- The middle of a robot mower's wheel needs a cover that hides its screws and comes off for service.
- Datum: the flat floor of the wheel's dished face, z = 0, outward positive.
- The floor is 2.5 mm thick and flat out to 40 mm radius, and to 44 mm outside each screw, with a central hole 46 mm across.
- Three screw heads stand on it at 34.5 mm radius, 120° apart, 5.5 mm across and 2.4 mm high.
- Behind the floor, 5 mm is free. Outward, stay below z 15.
- It has to hold against grass, edging stones and vibration with no screw of its own.
- Wet grass, sun, frost.
- 48,000 a year, four to a mower.

No screw is allowed, so the cap snaps into the 46 mm hole. That asks for a plastic that bends many times without cracking, and PP moulds well at 48,000 a year.

A ring on the back enters the hole with a little over 0.1 mm of play each side. Two barbs, each 13.5 mm wide, catch 0.5 mm behind the floor. Two short barbs let the ring give way between them, where a full bead would make it stiff. The ring ends 3 mm behind the floor, inside the free 5 mm.

The cap must come off for service. No pull could press square catching faces inward, and they would hook in the mould too, so the barbs' faces slope at 45°, from the hole's edge out to the full 0.5 mm. In the mould, the core inside the ring draws first; the ring can then bend inward, and the barbs slip out of the steel round them.

The slope still holds. Taken alone, as a tongue of PP (1300 MPa) 13.5 mm wide, 2.4 mm thick and 13 mm long, a barb needs about 14 N to bend 0.5 mm. With friction of 0.3 two such tongues would let go at about 2 × 14 × 1.3 / 0.7 = 52 N. The closed ring stiffens the barbs, so the cap takes a harder pull than that, and it weighs 0.12 N.

An edge that lay flat on the floor all round would leave no place for a blade, so one lobe beside a barb has a notch at the foot of its end, 8 mm wide and 1.5 mm high. A 4 mm screwdriver turned on edge there lifts the lobe by 2.5 mm; the barb beside it needs 0.5 mm to ride up its slope.

A round cap over all the screws would fill the whole dish. A dome with three lobes covers only what it must. The lobes reach 43 mm radius, still on the flat, and leave about 4.5 mm of height for heads of 2.4 mm. Walls are 2 mm, but 1.6 mm in the face's sunk field and about 2.7 mm at the dome's foot between the lobes. The face stands 12 mm above the floor.

CAD program (FreeCAD, mm):

```python
"""Hub cap. Three lobes hide the face's screws; a ring with two barbs snaps into the face.

Here z = 0 lies 10 mm outside the dished face's floor, which is at DISH_Z; outward is positive.
"""

import math
import FreeCAD as App
import Part
from FreeCAD import Vector

THIN = 2.5
DRAFT = 1
DISH_Z = -10
FACE_HOLE_R = 23
CAP_R, CAP_BASE_R, CAP_Z, LOBE_R, BARB_HALF = 24.5, 32, 2, 43, 7
CAP_FIELD_D = 41
NOTCH_WIDTH, NOTCH_HEIGHT = 8, 1.5  # for a screwdriver

ORIGIN, Z_AXIS = Vector(0, 0, 0), Vector(0, 0, 1)


def slope(length, angle=DRAFT):
    return abs(length) * math.tan(math.radians(angle))


def rectangle(x0, x1, half):
    return [(x1, -half, 0), (x1, half, 0), (x0, half, 0), (x0, -half, 0)]


def turns_of(corners):
    """The unit ways into and out of each corner, and the turn between them."""
    spots = [Vector(x, y, 0) for x, y, _ in corners]
    ways = [(b - a).normalize() for a, b in zip(spots, spots[1:] + spots[:1])]
    return [(u, v, math.atan2(u.cross(v).z, u.dot(v))) for u, v in zip(ways[-1:] + ways, ways)]


def grown(corners, grow):
    """Counterclockwise corners (x, y, radius), moved outward."""
    moved = []
    for (x, y, r), (u, v, _) in zip(corners, turns_of(corners)):
        reach = grow / (1 + u.dot(v))
        moved.append((x + reach * (u.y + v.y), y - reach * (u.x + v.x), max(r + grow, 0.5) if r else 0))
    return moved


def outline(corners, grow=0, z=0):
    """A closed wire through corners (x, y, radius), grown outward."""
    bends = []
    for (x, y, r), (u, v, turn) in zip(grown(corners, grow), turns_of(corners)):
        spot = Vector(x, y, z)
        if r:
            reach = r * math.tan(turn / 2)
            middle = spot + (v - u).normalize() * (r / math.cos(turn / 2) - r)
            bends.append([spot - u * reach, middle, spot + v * reach])
        else:
            bends.append([spot])
    edges = []
    for bend, following in zip(bends, bends[1:] + bends[:1]):
        if len(bend) > 1:
            edges.append(Part.Arc(*bend).toShape())
        edges.append(Part.LineSegment(bend[-1], following[0]).toShape())
    return Part.Wire(edges)


def block(corners, root, tip, grow=0, angle=DRAFT):
    """An outline, grown at its root, that narrows toward its tip by the draft."""
    return Part.makeLoft([outline(corners, grow, root), outline(corners, grow - slope(tip - root, angle), tip)], True, True)


def spun(profile):
    """A profile of (r, z) turned about z, starting on the -x side."""
    points = [Vector(-r, 0, z) for r, z in profile]
    return Part.Face(Part.makePolygon(points + points[:1])).revolve(ORIGIN, Z_AXIS, 360)


def blended(profile):
    """A profile of (r, z, radius) turned about z, starting on the -x side."""
    face = Part.Face(outline(profile)).rotated(ORIGIN, Vector(0, 1, 1), 180)
    return face.revolve(ORIGIN, Z_AXIS, 360)


wall, lobe = 2, [(20, -17, 0), (LOBE_R, -8.5, 4), (LOBE_R, 8.5, 4), (20, 17, 0)]
ring, under_face = FACE_HOLE_R - 0.15, DISH_Z - THIN
tip = under_face - 3
# the barbs catch on a slope of 45°, which meets the edge of the face's hole
barbs = spun([(ring - 1, CAP_Z - 1), (ring + 0.9, CAP_Z - 1), (ring + 0.7, DISH_Z), (ring - 0.5, DISH_Z), (ring - 0.5, under_face + 0.65), (ring + 0.65, under_face - 0.5), (ring + 0.65, under_face - 0.8),
              (ring - 0.2, tip), (ring - 1, tip)])


def dome(less):
    cone = blended([(0, DISH_Z - less, 0), (CAP_BASE_R - 1.2 * less, DISH_Z - less, 0), (CAP_BASE_R - 1.5 - less, DISH_Z + 4 - less / 2, 0), (CAP_R - less / 2, CAP_Z - less, 3 - less), (0, CAP_Z - less, 0)])
    roof = spun([(0, -20), (50, -20), (50, -5 - less), (0, 1 - less)])
    cover = block(lobe, DISH_Z - less, 0, -0.8 * less, 10).common(roof)
    return cone.fuse([cover.rotated(ORIGIN, Z_AXIS, 60 + 120 * k) for k in range(3)]).removeSplitter()


field = Part.makeCone(CAP_FIELD_D / 2, CAP_FIELD_D / 2 + slope(1.4, 30), 1.4, Vector(0, 0, CAP_Z - 0.4))
part = dome(0).cut(dome(wall)).cut(field)
part = part.fuse(spun([(ring - 1.8, CAP_Z - 1), (ring + 0.18, CAP_Z - 1), (ring - 0.05, tip), (ring - 1.5, tip)]))
part = part.fuse(barbs.common(block(rectangle(-BARB_HALF, BARB_HALF, 30), CAP_Z, tip - 1))).removeSplitter()
# the notch, through the end wall of a lobe beside a barb
notch = block(rectangle(LOBE_R - 3, LOBE_R + 1, NOTCH_WIDTH / 2), DISH_Z - 1, DISH_Z + NOTCH_HEIGHT)
part = part.cut(notch.rotated(ORIGIN, Z_AXIS, 60))

result = part
Part.show(result)
```
